- Sits between a conduit clamp and a robot's cast arm, and also shuts an 8 mm tooling hole that opens into the hollow casting.
- Datum: the middle of the clamp, x along the arm's pad.
- Clamp: foot 30 x 70 mm, long side across the pad, with two M6 screws at (0, ±27) that pass on into the arm.
- Arm: a flat pad from x = -29.5 to 119.5 and 73 wide, with a further M6 thread at (100, 0).
- Tooling hole: at (87, 20) in one place of use and at (55, 0) in the other. One part must serve both.
- Load: the conduit's pull, taken as 200 N, 27 mm above the clamp's foot.
- Dust and moving cables; no sharp edges.
- 600 a year, two per robot.

One plate covers both hole positions if it runs the length of the pad. I make it 144 x 70 mm, from x = -27 to 117. The width matches the length of the clamp's foot, and about 2 mm of pad shows all round.

The clamp's own screws hold one end. A third screw at x = 100 holds the other, so the plate stays flat over the tooling hole and stays put when the clamp is opened for a new conduit.

The load is small: a pull along the conduit tilts the clamp over the edge of its 30 mm foot, and 200 N × 27 / 15 = 360 N gives 180 N more on each clamp screw. Mild steel sheet 4.76 mm thick is ample. It is laser-cut with three 6.6 mm holes and 8 mm corners, tumbled so that no edge cuts the conduit, and painted. No bend or thread is needed.

CAD program (build123d, mm):

```python
"""Clamp strap."""

import math
from collections import namedtuple
from build123d import *

CLEARANCE = {3: 3.4, 4: 4.5, 5: 5.5, 6: 6.6, 8: 9, 10: 11, 12: 13.5, 16: 17.5, 20: 22}


def polar(radius, angle, centre=(0, 0)):
    return centre[0] + radius * math.cos(math.radians(angle)), centre[1] + radius * math.sin(math.radians(angle))


def circle_of(count, diameter, centre=(0, 0), start=0):
    return [polar(diameter / 2, start + 360 * k / count, centre) for k in range(count)]


def shifted(point, step, angle=0):
    return polar(step[1], angle + 90, polar(step[0], angle, point))


def corners_of(x, y):
    return [(x, y), (-x, y), (-x, -y), (x, -y)]


def oblong(length, width, radius=0, centre=(0, 0)):
    return [(*shifted(centre, c), radius) for c in corners_of(length / 2, width / 2)]


AXIS = (0, 0)
Clamp = namedtuple("Clamp", "name bore height span")
LARGE_CLAMP = Clamp("Conduit clamp", 38, 54, 54)
MEDIUM = 4.76


def across(clamp, centre, angle=90):
    return circle_of(2, clamp.span, centre, angle)


STRAP = (150, 70, 100)  # nominal length of the arm's pad (the plate is 6 shorter), width of the plate, reach of its third screw


def contour(points):
    """A closed wire through (x, y) or (x, y, corner radius)."""
    stops = []
    for before, here, after in zip(points[-1:] + points[:-1], points, points[1:] + points[:1]):
        p = Vector(*here[:2])
        if len(here) < 3 or not here[2]:
            stops.append([p])
            continue
        u, v = (Vector(*before[:2]) - p).normalized(), (Vector(*after[:2]) - p).normalized()
        half = math.acos(u.dot(v)) / 2
        run, rise = here[2] / math.tan(half), here[2] / math.sin(half) - here[2]
        stops.append([p + u * run, p + (u + v).normalized() * rise, p + v * run])
    edges = []
    for here, after in zip(stops, stops[1:] + stops[:1]):
        edges += [Edge.make_three_point_arc(*here)] if len(here) == 3 else []
        edges += [Edge.make_line(here[-1], after[0])] if (here[-1] - after[0]).length > 1e-6 else []
    return Wire(edges)


def outline(points):
    face = Face(contour(list(points)))
    return face if face.normal_at().Z > 0 else Face(contour(list(points)[::-1]))


Blank = namedtuple("Blank", "thick rim holes windows", defaults=((),))  # holes: x, y, diameter, and "tap" or "ream" if they are finished later


def plain(points, size):
    return [(x, y, CLEARANCE[size]) for x, y in points]


CLAMP_STRAP = Blank(MEDIUM, oblong(STRAP[0] - 6, STRAP[1], 8, (45, 0)), plain([*across(LARGE_CLAMP, AXIS), (STRAP[2], 0)], 6))
blank = CLAMP_STRAP

with BuildPart() as plate:
    with BuildSketch():
        add(outline(blank.rim))
        for window in blank.windows:
            add(outline(window), mode=Mode.SUBTRACT)
        for x, y, d, *_ in blank.holes:
            with Locations((x, y)):
                Circle(d / 2, mode=Mode.SUBTRACT)
    extrude(amount=blank.thick)

result = plate.part
```
